- Job: stiffens the top beam of a hand-pumped shop press where the jack pushes up against it, and carries that push into the beam's two sides.
- Beam sides: two steel channels, 90 mm deep, back to back with flat webs 82 mm apart.
- Below: a 10 mm steel plate lies flat against the channels' undersides. The jack's saddle bears on the middle of the plate with a face 36 mm in diameter.
- Two ribs share the work, centred 10 mm to either side of the saddle's axis and standing across the beam.
- Load: 118 kN upward on the pair, when the jack's overload valve opens.
- Indoors, damp and oily.
- 6,000 a year.

The rib has to take 59 kN from the plate and hand it to two webs. A plain rectangle does this: 82 mm long to fill the gap and 90 mm high to use the channels' whole depth. It is laser cut from 8 mm S355, welded to both webs and the plate, and coated with the beam.

The thickness follows from bearing. Over a 36 mm saddle, a rib 10 mm off centre is backed by about 30 mm of its length. Two ribs then give 2 × 8 × 30 = 480 mm², or 246 MPa, even if the plate spreads nothing.

The other stresses are lower. As a beam across the gap the rib bears 59,000 × 82 / 4 / 10,800 = 112 MPa. At each end, 29.5 kN over 90 x 8 mm is 41 MPa in shear. It needs no holes or cut-outs.

The model, in CadQuery:

```python
"""Beam rib, stood on end: Z runs across the gap between the channels, X along their depth."""

import cadquery as cq

BEAM = (90, 43, 6)
BEAM_GAP = 82
RIB = (BEAM[0], 8, BEAM_GAP)

result = cq.Workplane("XY").box(*RIB, centered=(True, True, False))
```
